This piece anchors the lift syringe of a model excavator at the foot of its mast. Datum: the mast's axis at the top of the base board, x rearward, z up.

- Two posts, 10 mm square, stand at y = ±10 on the axis, leaving a 10 mm gap. The piece is glued between them and to the board.
- A peg of 5 mm rod rises 10 mm from the board at x = -26.
- A screw eye holds the syringe: 2.2 mm wire, thread 2.6 x 5 mm, 20 mm from ring centre to tip. Its ring centre sits at x = -7.3, z = 17.4, and its shank leans 48° rearward from vertical.
- A 5 mm hose leaves through the eye toward the rear. At its lowest, near x = 6, its underside comes within 5 mm of the board.

A pupil's thumb can put 25 N on the top of the ring, nearly square to the shank. Indoor use. 4,000 a year.

The eye needs depth of wood and the hose needs a way out, both inside a 10 mm gap. I use a 42 mm length of 10 x 10 mm pine strip, which fills the gap and glues to both posts.

It runs from well ahead of the peg to 8.5 mm behind the mast's axis. The 5.1 mm peg hole goes right through. The eye's hole leans 48° and is drilled through a long jig bush. It is 1.6 mm for the thread and opens to 2.2 for the first 4 mm, so the plain shank, not the thread, takes the bending where it enters the wood. The eye sits 9 mm deep. At 25 N the pine beside it is pressed hard, and that should be tested.

A channel 6 mm wide and 6 deep is routed into the top, open at the rear. Its floor is 4 mm above the board, 1 mm under the hose. Being narrower than the block, it leaves both side faces whole for glue.

CAD program (CadQuery, mm):

```python
"""Foot block. Its origin is the middle of its underside, 12.5 mm ahead of the mast's axis; x rearward, z up."""

from math import radians, tan
import cadquery as cq

STICK = 10
SLIP_D = 5.1  # takes the peg with glue
LEAD_IN = 0.3  # at the lower mouth of the peg hole
DRILL_POINT = 118
BLOCK_L = 42  # passes between the posts and ends 3.5 mm behind them
BLOCK_X, BLOCK_PEG_X = -12.5, -26  # from the mast's axis
CHANNEL_X, CHANNEL_W, CHANNEL_DEPTH = -6.5, 6, 6  # in the block's top, where the lift hose dips and turns
EYE_WIRE = 2.2
EYE_THREAD_L = 5
LONG_EYE = 20
PILOT_D, PILOT_PAST = 1.6, 0.5
FOOT_EYE_X, FOOT_EYE_OUT, FOOT_EYE_LEAN = -15.5, 11, 48
foot_pilot = cq.Location((FOOT_EYE_X - BLOCK_X, 0, STICK), (0, FOOT_EYE_LEAN, 0))
FOOT_SUNK = LONG_EYE - FOOT_EYE_OUT


def drill_point(d):
    return d / 2 / tan(radians(DRILL_POINT / 2))


def blind_hole(d, depth):
    """Down from its mouth at the origin, ending in the drill's point."""
    return (
        cq.Workplane("XZ")
        .polyline([(0, -depth - drill_point(d)), (d / 2, -depth), (d / 2, d), (0, d)])
        .close()
        .revolve(360, (0, 0), (0, 1))
    )


def eye_hole(sunk, past=PILOT_PAST):
    """A pilot for the thread of an eye that is sunk so deep, opened up for its plain shank."""
    return blind_hole(PILOT_D, sunk + past).union(blind_hole(EYE_WIRE, sunk - EYE_THREAD_L))


block = (
    cq.Workplane("XY")
    .rect(BLOCK_L, STICK)
    .extrude(STICK)
    .faces("<Z")
    .workplane(origin=(BLOCK_PEG_X - BLOCK_X, 0, 0))
    .cskHole(SLIP_D, SLIP_D + 2 * LEAD_IN, 90)
    .cut(cq.Workplane(obj=eye_hole(FOOT_SUNK).val().moved(foot_pilot)))
)

# The hose's channel is round at its bottom and its front end, and runs out at the rear
channel = (
    cq.Workplane("YZ", origin=(CHANNEL_X - BLOCK_X, 0, STICK))
    .slot2D(2 * CHANNEL_DEPTH, CHANNEL_W, 90)
    .extrude(BLOCK_L)
)
channel_end = (
    cq.Workplane("XZ", origin=(CHANNEL_X - BLOCK_X, 0, STICK))
    .lineTo(CHANNEL_W / 2, 0)
    .lineTo(CHANNEL_W / 2, CHANNEL_W / 2 - CHANNEL_DEPTH)
    .tangentArcPoint((0, -CHANNEL_DEPTH), relative=False)
    .close()
    .revolve(360, (0, 0), (0, 1))
)

result = block.cut(channel).cut(channel_end)
```
